A welded machine base is lifted from the side by a forklift. Each fork needs a guided way across the base, so that it can't catch on the plates and cables inside.

Datum: floor, on the centre line of one fork.
- The base's two side plates have openings 220 wide and 95 high from the floor, with upper corners of radius 8. Their inner faces are 750 apart.
- Two upright ribs, 10 thick, stand between them, 180 to 190 either side of the middle. They will be notched to suit this part.
- Over one of the two forks hangs a heavy plate, its underside at 120.
- The whole machine weighs 540 kg and rests on two forks, each up to 150 x 60.
- Dry indoor floors, scraping forks.
- 300 a year.

The fork needs a roof and two sides; the floor closes the way below. So this is an open channel, laser-cut from S235 and bent twice, which welds directly to the ribs and side plates.

Its inside is 220 x 95 with corners of radius 8, flush with the side plates' openings, so a fork tip meets no step. It is 750 long and butts against both plates.

The wall is 6 mm. Half the machine is 270 x 9.81 = 2650 N. Even if the ribs carried nothing and the fork pressed only at mid-length, the channel would see 2650 x 0.75 / 4 = 497 N m, about 15 N/mm² at the feet of its sides. The thickness is therefore there for knocks from forks rather than for the lift. The top ends at 101, which leaves 19 under the heavy plate.

The cut edges are broken by 0.3, since hands meet them.

The part in build123d (millimetres):

```python
"""Fork tunnel."""

from collections import defaultdict
from build123d import *

EDGE_BREAK = 0.3  # on the cut edges of plates and panels that a hand meets: their blanks are brushed before folding and welding
PLATE = 10
BASE_HALF = 385
FORK_W = 220
FORK_H = 95
FORK_T = 6
FORK_R = 8
KEY_HOLE = 25
BEND_R = 2
Z = Vector(0, 0, 1)


def rounded_outline(points, plane=Plane.XY):
    """A sketch through points; a corner (x, y, r) is rounded."""
    with BuildSketch(plane) as outline:
        Polygon(*[p[:2] for p in points], align=None)
        for x, y, r in (p for p in points if len(p) > 2):
            fillet(outline.vertices().sort_by_distance((x, y, 0))[0], r)
    return outline.sketch


def bent(points, t, plane, r=BEND_R):
    """The section of a sheet whose one face follows points, with the metal to the left of them; a point's third value is its own inside radius."""
    path = [Vector(p[0], p[1]) for p in points]
    ways = [(b - a).normalized() for a, b in zip(path, path[1:])]
    near, far = [], []
    for k, p in enumerate(path):
        a, b = ways[max(k - 1, 0)], ways[min(k, len(ways) - 1)]
        q = p + Z.cross(a + b) * (t / (1 + a.dot(b)))
        inside, left = points[k][2] if len(points[k]) > 2 else r, a.cross(b).Z > 0
        radii = [(inside + t * left,), (inside + t * (not left),)] if 0 < k < len(ways) else [(), ()]
        near.append((p.X, p.Y, *radii[0]))
        far.append((q.X, q.Y, *radii[1]))
    return rounded_outline(near + far[::-1], plane)


def break_edges(t, size):
    """Chamfers the edges where the two sides of a sheet meet its outline and its windows."""
    normals = defaultdict(list)
    for face in faces() if size else ():
        for edge in face.edges():
            normals[edge].append(face.normal_at(edge @ 0.5))
    if cut := [e for e, n in normals.items() if abs(n[0].dot(n[-1])) < 0.1 and abs(e.length - t) > 0.01 and not (e.is_closed and e.radius <= KEY_HOLE)]:
        chamfer(cut, size)


INNER_HALF = BASE_HALF - PLATE
edge = EDGE_BREAK

with BuildPart() as tunnel:
    extrude(bent([(-FORK_W / 2, 0), (-FORK_W / 2, FORK_H), (FORK_W / 2, FORK_H), (FORK_W / 2, 0)], FORK_T, Plane.XZ, FORK_R), INNER_HALF, both=True)
    break_edges(FORK_T, edge)

result = tunnel.part
```
